30 m of floating cable has to be stored on a pool cleaner's caddy, above the cleaner. This part carries the coil.

- Coil: an oval ring, about 280 mm across and 325 mm fore and aft at the middle of its bundle, which is 60 to 90 mm thick. It weighs 35 N and is put on wet.
- It must stay in place while the caddy is tipped back and wheeled.
- Mounting: the push handle's two legs, 25 mm tubes with centres 125 mm either side of the middle. They lean 34.5° back from vertical. Each has two M6 cross holes, 124 and 164 mm up the leg from its lower knee.
- The cleaner below reaches to about 209 mm under that knee.
- Outdoors, chlorinated drips.
- Open tube ends are closed with push-in plugs for 25 mm tube, 10 mm deep.
- 4,000 a year are needed.

The coil is a ring, so it needs support only round its edge. An open hoop of tube gives that and lets water drip through.

I bend it from one 25 × 1.2 mm S235 tube, drilled and powder coated. Its sides are 300 mm apart and its cross run lies 321 mm ahead of the bend, so the ring rests on tube at both sides and in front. The sides pass outside the handle's legs and bolt against them.

The shelf rises 24° to the front. The coil then slides toward the handle, and more so when the caddy is tipped back.

The coil's centre lies at most 183 mm ahead of the lower bolts: 35 × 0.183 = 6.4 N m, or 3.2 N m a side. That is 6 MPa in the tube, and 80 N on each of two bolts 40 mm apart. The tube ends 22 mm past the upper bolt.

Rain that gets in round the bolts runs down to the two bends beside the handle, where the steel is bare inside. Without an outlet it would stay there, so each of these bends has a 4 mm weep hole at its lowest point, drilled after bending and before coating. At a hole's edge the stress is about three times the 6 MPa, still under 20 MPa.

CAD program (FreeCAD, mm):

```python
"""Shelf. The origin is the middle of the caddy's axle, front toward -x; KNEE is the handle's lower knee."""

import math
import FreeCAD as App
import Part
from FreeCAD import Vector

M6_CLEAR = 6.6
PIPE_D, PIPE_WALL, PIPE_BEND = 25, 1.2, 50
FRAME_Y = 150
LEAN = 19.5
GRIP_KNEE, GRIP_LEAN = 613, 34.5
SHELF_KNEE, SHELF_END, SHELF_BOLTS, SHELF_RISE, SHELF_L = 68, 186, (124, 164), 24, 321
WEEP_HOLE = 4
Y = Vector(0, 1, 0)
Z = Vector(0, 0, 1)
SIDES = (-1, 1)


def bent(points, r):
    """Straights through the points, with an arc at each corner."""
    edges, last = [], points[0]
    for before, corner, after in zip(points, points[1:], points[2:]):
        a, b = (before - corner).normalize(), (after - corner).normalize()
        half = a.getAngle(b) / 2
        reach = r / math.tan(half)
        start, end = corner + a * reach, corner + b * reach
        middle = corner + (a + b).normalize() * (r / math.sin(half) - r)
        edges.append(Part.LineSegment(last, start).toShape())
        edges.append(Part.Arc(start, middle, end).toShape())
        last = end
    edges.append(Part.LineSegment(last, points[-1]).toShape())
    return Part.Wire(edges)


UP = Vector(-math.sin(math.radians(LEAN)), 0, math.cos(math.radians(LEAN)))  # along the uprights
GRIP = Vector(math.sin(math.radians(GRIP_LEAN)), 0, math.cos(math.radians(GRIP_LEAN)))  # along the push handle
SHELF = Vector(-math.cos(math.radians(SHELF_RISE)), 0, math.sin(math.radians(SHELF_RISE)))
KNEE = UP * GRIP_KNEE


def hoop(points, y):
    return [p - Y * y for p in points] + [p + Y * y for p in points[::-1]]


def weep_holes(points):
    """The shelf drains in its two bends beside the handle."""
    middle = points[1] + (GRIP + SHELF) * (PIPE_BEND / GRIP.cross(SHELF).Length)  # of the bend, whose lowest point lies straight below
    return [Part.makeCylinder(WEEP_HOLE / 2, PIPE_D / 4, Vector(middle.x, s * FRAME_Y, middle.z - PIPE_BEND - PIPE_D / 2 - 1), Z)
            for s in SIDES]


points = hoop([KNEE + GRIP * SHELF_END, KNEE + GRIP * SHELF_KNEE, KNEE + GRIP * SHELF_KNEE + SHELF * SHELF_L], FRAME_Y)
holes = [(KNEE + GRIP * s, M6_CLEAR) for s in SHELF_BOLTS]
path = bent(points, PIPE_BEND)


def rod(radius):
    """A solid round bar along the path."""
    profile = Part.Wire([Part.makeCircle(radius, points[0], points[1] - points[0])])
    return path.makePipeShell([profile], True, False)


tube = rod(PIPE_D / 2).cut(rod(PIPE_D / 2 - PIPE_WALL))
for at, d in holes:
    for s in SIDES:
        tube = tube.cut(Part.makeCylinder(d / 2, 2 * PIPE_D, at + Y * (s * FRAME_Y - PIPE_D), Y))
for weep in weep_holes(points):
    tube = tube.cut(weep)

result = tube
Part.show(result)
```
